This body of a caulking gun joins cartridge holder, trigger, rod brake and handle; 100,000 a year go to wet building sites, hung from 8 mm hooks. Measured from the 7 mm push rod's axis and the nose face, the holder's 20.5 mm hole and its washers stack 5.2 mm forward, held by an M14 × 1.5 screw 16 mm long. A drive plate, 26 mm wide and 12.5 mm high above the axis, rests with its back 41.5 mm behind the face and moves 12.4 mm forward. The trigger's cheeks, 14 mm apart, turn on a 6 mm rivet 33.5 mm back and 33.5 mm down; its 8 mm roller rests 44.5 mm back and 18.5 mm down. A brake plate with an 8 mm slot hangs 72 mm back, bearing 13.5 to 15.7 mm up with 0.6 mm play. Its spring, 11 mm across in 0.8 mm wire, seats on the body 69.7 mm back and 36 mm down and pushes back and up at 32°. The drive plate's spring, 11.5 mm across, reaches forward into the nose to the screw's end. Two grip shells screw round the handle. The holder pulls forward with 2,000 N, the rivet back with 2,300 N.

So many faces tied to one axis call for a single part, and the volume pays for a die: A380 aluminium, cast with its parting in the middle plane and about 2° of draft. The nose, its 20 mm spigot and the 7.3 mm rear guide are machined in line, since the rod must slide through them all.

A 4 mm web would bend alone, so a 17 mm wide top rail and rear post and a 9.2 mm thick strut from nose to pivot frame the drive plate's window. A lug above the rod squares the plate at rest, and the window's rear edge stops the roller. The rear guide is 18 mm long.

Behind it a beak 17 mm wide gives the brake plate two shoulders, with a stop 0.6 mm ahead of the plate. The handle's core is 6.4 mm thick, pocketed to a 3 mm web to save metal. The hanging eye is 9.5 mm at its narrowest. Powder coats the outside; the bores are masked.

The model, in CadQuery:

```python
"""Frame."""

import math
import cadquery as cq

CAST_DRAFT = 2
ROD_D, GUIDE_D = 7, 7.3
CUP_SHEET = 1.8
RING_THICK = 2
RING_GAP = 0.4
SPIGOT_D = 20
THRUST_WASHER = 1
SCREW_THREAD, SCREW_PITCH, SCREW_LENGTH = 14, 1.5, 16  # M14 x 1.5
CUP_X = -RING_THICK - RING_GAP
FLOOR_X = CUP_X - CUP_SHEET
SPIGOT_X = FLOOR_X - THRUST_WASHER
SCREW_END = SPIGOT_X + SCREW_LENGTH
TAP_DRILL = SCREW_THREAD - SCREW_PITCH
THREAD_END = SCREW_END + 2 * SCREW_PITCH
PIVOT, PIN = (33.5, -33.5), (44.5, -18.5)
PIVOT_HOLE = 6.2
ROLLER_D = 8
PLATE_X = 41.5
BRAKE_X, BRAKE_THICK = 72.3, 3
BRAKE_HOLE = 7.3
BRAKE_LAND = 1.3
BRAKE_TOP = 16.5
BRAKE_KNEE = 22
TAB_SLOPE = 32
FORK_ROOT = 10.8
PEG_AT = 8.5
STUD_D, STUD_HIGH = 7.5, 5
STUD_FOOT_D, STUD_FOOT = 9.3, 1.5  # once coated, it grips the spring's end coil
BRAKE_FITTED = 12
BRAKE_TILT = math.degrees(math.acos(ROD_D / math.hypot(BRAKE_HOLE, BRAKE_LAND)) - math.atan2(BRAKE_LAND, BRAKE_HOLE))  # cocked on the rod
BRAKE = cq.Location((BRAKE_X, 0, 0), (0, 0, 1), BRAKE_TILT) * cq.Location(((BRAKE_THICK - BRAKE_LAND) / 2, 0, 0))
TAB = BRAKE * cq.Location((0, -BRAKE_KNEE, 0), (0, 0, 1), TAB_SLOPE - BRAKE_TILT)
SEAT = TAB * cq.Location((-BRAKE_THICK / 2 - BRAKE_FITTED, -PEG_AT, 0))
BEAK_Y, BRAKE_PLAY = 9.5, 0.6  # the prongs' play in their groove is what the rod gives back after each pull
HEEL, CATCH = ((BRAKE * cq.Location((BRAKE_THICK / 2, y, 0))).toTuple()[0] for y in (13.3, 15.5))  # the prongs bear between these
GROOVE_X = (BRAKE * cq.Location((-BRAKE_THICK / 2, BRAKE_TOP, 0))).toTuple()[0][0] - BRAKE_PLAY
NOTCH_Y = FORK_ROOT + 1  # the crest clears the fork's root
WEB, CREST, CORE, LUG, SILL, RAIL, RIB = 2, 3.5, 3.2, 3.8, 3.6, 4.6, 8.5  # half thicknesses, from the middle plane
NOSE_D, NOSE_RIM, NOSE_CONE, NOSE_BOSS_D, GUIDE_BOSS_D = 45.5, 3, 6, 22, 16
PIVOT_CORE_D, PIVOT_BOSS_D, PIVOT_BOSS = 5, 13, 6.4
WINDOW_FRONT, WINDOW_BACK, FRAME_BACK, GRIP_TOP = 19, PIN[0] + ROLLER_D / 2, 66.5, -34
EYE, EYE_D, EYE_BOSS_D, EYE_BOSS = (59, 26), 9.5, 13.5, 4.5
WEB_OUTLINE = [(2, 15.5, 0), (2, -19, 0), (19, -29, 0), (64, -29, 0), (64, 15.5, 0)]
WINDOW = [(WINDOW_FRONT, 13.6, 1), (WINDOW_FRONT, -23, 2.5), (WINDOW_BACK, -23, 1), (WINDOW_BACK, 5.5, 0.8), (PLATE_X, 5.5, 0.8), (PLATE_X, 13.6, 0.8)]
STOP_LUG = [(40.5, 15, 0), (40.5, 5, 0), (49, 5, 0), (49, 15, 0)]
PIN_STOP = [(47, -6, 0), (47, -25, 0), (51, -25, 0), (51, -6, 0)]
NOSE_LUG = [(0.2, 3.3, 0), (0.2, -3.3, 0), (8, -3.3, 2), (8, 3.3, 2)]
RIB_OUTLINE = [(2, 18.3, 0), (2, 14, 0), (62, 14, 2), (62, -25, 2), (56, -30.5, 1.5), (56, GRIP_TOP + 0.4, 0), (FRAME_BACK, GRIP_TOP + 0.4, 0), (FRAME_BACK, 18.3, 6)]
RAIL_OUTLINE = [(2, -15.5, 0), (2, -22.4, 0), (17.5, -31.3, 6), (44, -31.3, 2), (44, -23.4, 2), (17, -23.4, 4)]
SILL_OUTLINE = [(40, -23.8, 0), (40, -31, 0), (63, -31, 0), (63, -23.8, 0)]
CREST_OUTLINE = [(2, 22.6, 0), (2, 16, 0), (63.5, 16, 0), (63.5, BEAK_Y + 0.2, 0), (GROOVE_X - 0.5, BEAK_Y + 0.2, 0), (GROOVE_X, NOTCH_Y, 1.2),
                 (HEEL[0] + 0.6, NOTCH_Y, 1), (HEEL[0] + 2.5, BEAK_Y + 0.2, 0), (79, BEAK_Y + 0.2, 0), (76, 17, 0), (60, 37.3, 8.5), (37, 22.6, 45)]
CREST_FIELD = [(35, 18, 0), (56, 18, 0), (56, 31, 0), (35, 19.5, 40), (20, 19.5, 0), (20, 18, 0)]
BEAK, BEAK_OUTLINE = 8.5, [(HEEL[0], HEEL[1], 0), (HEEL[0] + 1.4, BEAK_Y, 0), (82.5, BEAK_Y, 1.6), (CATCH[0], 22, 1), (CATCH[0], CATCH[1], 0)]  # half its width
BRAKE_STOP, BRAKE_STOP_OUTLINE = 5.5, [(63, 13, 0), (GROOVE_X, 13, 1), (GROOVE_X, 17.5, 1), (63, 17.5, 0)]
SEAT_PAD, SEAT_OUTLINE = 6.3, [(0, 9, 0), (-2.5, 9, 0), (-2.5, -8.5, 0), (0, -8.5, 0)]  # half its width
CORE_OUTLINE = [(22, -29, 0), (33, -42, 5), (47, -59, 25), (60.5, -144.3, 3), (72, -144.3, 2), (82.5, -139, 2),
                (73.5, -104, 200), (65.8, -68, 30), (65.8, -48, 3), (72.8, -42.3, 1), (64, -29, 0)]
CORE_POCKETS = [[(50.8, -53, 1.5), (59, -114, 1.5), (71.5, -114, 1.5), (62, -70, 30), (62, -47, 3), (66.5, -41, 1.5), (62, -28, 1), (54.5, -28, 1), (54.5, -49, 3)],
                [(63.5, -129, 1.5), (65, -136, 1.5), (77.5, -136, 1.5), (76, -129, 1.5)]]
GRIP_PLAY = 0.35
GRIP_SCREWS = [(48.8, -42.6), (62.3, -122.4)]
GRIP_BOSS_D = 6


def bends(corners, inset=0):
    """The start, middle, end and centre of each corner's arc, drawn in by inset; at a sharp corner they are one point."""
    spots = [cq.Vector(x, y, 0) for x, y, _ in corners]
    ways = [(b - a).normalized() for a, b in zip(spots, spots[1:] + spots[:1])]
    arcs = []
    for i, (_, _, radius) in enumerate(corners):
        before, after = ways[i - 1], ways[i]
        turn = math.atan2(before.cross(after).z, before.dot(after))
        inward = cq.Vector(0, 0, 1).cross(before + after)
        spot = spots[i] + inward * (inset / (1 + before.dot(after)))
        if not radius:
            arcs.append((spot, spot, spot, spot))
            continue
        radius -= inset * math.copysign(1, turn)
        reach = radius * math.tan(abs(turn) / 2)
        to_centre = (after - before).normalized()
        centre = spot + to_centre * (radius / math.cos(turn / 2))
        arcs.append((spot - before * reach, centre - to_centre * radius, spot + after * reach, centre))
    return arcs


def outline(corners, inset=0):
    """A closed wire through (x, y, corner radius), drawn in by inset."""
    path = cq.Workplane("XY")
    for i, (start, middle, end, _) in enumerate(bends(corners, inset)):
        path = path.lineTo(start.x, start.y) if i else path.moveTo(start.x, start.y)
        if corners[i][2]:
            path = path.threePointArc((middle.x, middle.y), (end.x, end.y))
    return path.close()


def drafted(corners, high, lean):
    """A block on z = 0 whose sides lean inward: flat sides, conical corners."""
    inset = high * math.tan(math.radians(lean))
    up = cq.Vector(0, 0, high)
    feet, tops = bends(corners), bends(corners, inset)
    faces = [
        cq.Face.makeFromWires(outline(corners).val()),
        cq.Face.makeFromWires(outline(corners, inset).val().moved(cq.Location(up))),
    ]
    for i, (start, _, end, centre) in enumerate(feet):
        start_top = tops[i][0] + up
        side = [feet[i - 1][2], start, start_top, tops[i - 1][2] + up]
        faces.append(cq.Face.makeFromWires(cq.Wire.makePolygon(side, close=True)))
        if corners[i][2]:
            section = cq.Wire.makePolygon([centre, start, start_top, centre + up], close=True)
            a, b = start - centre, end - centre
            axis = a.cross(b).normalized()
            wedge = cq.Solid.revolve(section, [], math.degrees(a.getAngle(b)), centre, centre + axis)
            faces.append(cq.Workplane(obj=wedge).faces("%CONE").val())
    return cq.Workplane(obj=cq.Solid.makeSolid(cq.Shell.makeShell(faces)))


def pad(corners, high, edge=0, lean=CAST_DRAFT):
    """A drafted block on the middle plane, its top edge rounded."""
    block = drafted(corners, high, lean)
    return block.faces(">Z").edges().fillet(edge) if edge else block


def pocket(corners, floor, edge=0, lean=CAST_DRAFT + 1):
    """The steel that sinks a drafted pocket down to floor, where it has the size of the outline."""
    steel = drafted(corners, NOSE_BOSS_D / 2 + 1, -lean)
    if edge:
        steel = steel.faces("<Z").edges().fillet(edge)
    return steel.translate((0, 0, floor))


def taper_pin(place, d, high, lean=CAST_DRAFT, along=(0, 0, 1)):
    """A cone that is d across at its place and widens by lean."""
    top = d / 2 + high * math.tan(math.radians(lean))
    return cq.Workplane(obj=cq.Solid.makeCone(d / 2, top, high, cq.Vector(*place), cq.Vector(*along)))


def boss(place, d, high, edge):
    """A round pad."""
    return taper_pin(place, d, high, -CAST_DRAFT).faces(">Z").edges().fillet(edge)


def turned(corners):
    """A solid of revolution about x from (x, radius, corner radius)."""
    return outline(corners).revolve(360, (0, 0, 0), (1, 0, 0))


frame = (
    pad(WEB_OUTLINE, WEB)
    .union(pad(CREST_OUTLINE, CREST, 1))  # carries the hanging eye and the beak
    .cut(pocket(CREST_FIELD, WEB))
    .union(pad(CORE_OUTLINE, CORE, 0.8))  # the handle inside the grip
)
for corners in CORE_POCKETS:
    frame = frame.cut(pocket(corners, WEB - 0.5, 0.8))
frame = (
    frame
    .union(pad(RIB_OUTLINE, RIB, 0.8))  # top rail and rear post
    .union(pad(RAIL_OUTLINE, RAIL, 1))  # strut from the nose to the pivot
    .union(pad(BEAK_OUTLINE, BEAK, 0.6, 1))  # the brake plate's prongs bear on its shoulders
    .union(pad(BRAKE_STOP_OUTLINE, BRAKE_STOP, 0.6))  # trips the brake when the rod drags it forward
    .union(pad(STOP_LUG, LUG, 0.6))  # squares the drive plate at rest
    .union(pad(PIN_STOP, LUG, 0.8))  # the open trigger's stop
    .union(pad(SILL_OUTLINE, SILL, 0.6))
    .union(cq.Workplane(obj=pad(SEAT_OUTLINE, SEAT_PAD, 0.6).val().moved(SEAT)))
    .union(pad(NOSE_LUG, NOSE_D / 2 + 0.3, 0.6))
    .union(boss(EYE, EYE_BOSS_D, EYE_BOSS, 0.6))
    .union(boss(PIVOT, PIVOT_BOSS_D, PIVOT_BOSS, 0.6))
)
for place, d in [(EYE, EYE_D), (PIVOT, PIVOT_CORE_D), *[(p, GRIP_BOSS_D + 2 * GRIP_PLAY) for p in GRIP_SCREWS]]:
    frame = frame.cut(taper_pin(place, d, RIB, 3))
frame = frame.union(frame.mirror("XY"))

# nose with the cradle's spigot, rear guide and the brake spring's stud
nose = turned([(SPIGOT_X, 0, 0), (SPIGOT_X, SPIGOT_D / 2, 0), (0, SPIGOT_D / 2, 0), (0, NOSE_D / 2, 0), (NOSE_RIM, NOSE_D / 2, 0.8),
               (NOSE_CONE, NOSE_BOSS_D / 2, 1), (WINDOW_FRONT + 1, NOSE_BOSS_D / 2, 0), (WINDOW_FRONT + 1, 0, 0)])
guide = taper_pin((WINDOW_BACK - 1, 0), GUIDE_BOSS_D, FRAME_BACK - WINDOW_BACK - 2, 0.5, along=(1, 0, 0))
stud = turned([(-1, 0, 0), (-1, STUD_FOOT_D / 2, 0), (STUD_FOOT, STUD_FOOT_D / 2, 0), (STUD_FOOT + 0.6, STUD_D / 2, 0),
               (STUD_HIGH - 0.2, STUD_D / 2, 0.8), (STUD_HIGH, 0, 0)])
frame = frame.union(nose).union(guide).union(cq.Workplane(obj=stud.val().moved(SEAT)))

window = pocket(WINDOW, 0, lean=CAST_DRAFT)
frame = frame.cut(window.union(window.mirror("XY")))
frame = (
    frame.faces("|Z")
    .filter(lambda face: abs(abs(face.Center().z) - WEB) < 0.01 and face.Area() > 20 and face.Center().x > WINDOW_FRONT)
    .edges()
    .fillet(0.6)
)

for d, end in [(SCREW_THREAD, THREAD_END), (TAP_DRILL, WINDOW_FRONT + 1), (GUIDE_D, FRAME_BACK + 1)]:  # thread, room for the return spring, rear guide
    frame = frame.cut(cq.Workplane("YZ", origin=(SPIGOT_X, 0, 0)).circle(d / 2).extrude(end - SPIGOT_X))
frame = frame.cut(cq.Workplane("XY").moveTo(*PIVOT).circle(PIVOT_HOLE / 2).extrude(NOSE_D / 2, both=True))

result = frame
```
